Each bottom corner of our cabinets needs a plate that joins the frame to a levelling foot. Use the point where the two sills' inner faces cross as the datum, with x and y positive toward the inside.

The sills are 45 mm wide, lie outside those faces and start at the datum. They have T-slots for M8 nuts along their undersides, on the lines x −22.5 and y −22.5. Between them a corner post with a 45 mm outer radius has an M8 thread at −22.5, −22.5. All undersides are level.

The foot has an M16 stem with a lock nut and a pad 92 mm in diameter. The pad must not show outside the cabinet. On an uneven floor one foot may carry 1,500 N. We build 96 of these corners a year.

The foot goes at 16, 16. There its 92 mm pad stays inside the cabinet's outline, and the stem's centre lies just inside the triangle of the three M8 screws, so the load does not pry at one of them.

The screws go to the corner post and to each sill, 58 mm along. They tie three profiles together as well as carrying the foot.

It is laser-cut from 12 mm S235, with the M16 thread tapped afterwards, then zinc plated. Bending at the sill's edge is 1,500 × 16 / (120 × 12² / 6) = 8 MPa, so strength leaves plenty in hand. The thickness gives the M16 thread 12 mm of hold, and the lock nut secures it.

The outer corner follows the post's 45 mm radius; the inner one is cut off at 45°.

The part in FreeCAD (millimetres):

```python
"""Foot plate."""

import FreeCAD as App
import Part
from FreeCAD import Vector

CLEAR = {2: 2.4, 3: 3.4, 4: 4.5, 5: 5.5, 6: 6.6, 8: 9, 12: 13.5}
BAR = 45
HALF = BAR / 2
FOOT_PLATE_T, FOOT_PLATE_LEG, FOOT_PLATE_BOLT, FOOT_INSET = 12, 75, 58, 16
Z = Vector(0, 0, 1)


def drill(shape, points, way, d, depth):
    return shape.cut([Part.makeCylinder(d / 2, depth, Vector(*p), way) for p in points])


def round_corners(shape, points, r):
    """Rounds the plate's upright edges at the given corners."""
    middles = [Vector(x, y, -FOOT_PLATE_T / 2) for x, y in points]
    edges = [e for e in shape.Edges if any(e.CenterOfMass.distanceToPoint(m) < 0.01 for m in middles)]
    return shape.makeFillet(r, edges)


FOOT_PLATE_HOLES = [(-HALF, -HALF), (FOOT_PLATE_BOLT, -HALF), (-HALF, FOOT_PLATE_BOLT)]


def make_foot_plate():
    leg = FOOT_PLATE_LEG
    points = [(-BAR, -BAR), (leg, -BAR), (leg, 0), (0, leg), (-BAR, leg)]
    outline = Part.makePolygon([Vector(x, y, 0) for x, y in points + points[:1]])
    plate = Part.Face(outline).extrude(Z * -FOOT_PLATE_T)
    plate = round_corners(plate, points[1:], 5)
    plate = round_corners(plate, points[:1], BAR)
    plate = drill(plate, [(x, y, 0) for x, y in FOOT_PLATE_HOLES], -Z, CLEAR[8], FOOT_PLATE_T)
    plate = drill(plate, [(FOOT_INSET, FOOT_INSET, 0)], -Z, 16, FOOT_PLATE_T)
    return plate


result = make_foot_plate()
Part.show(result)
```
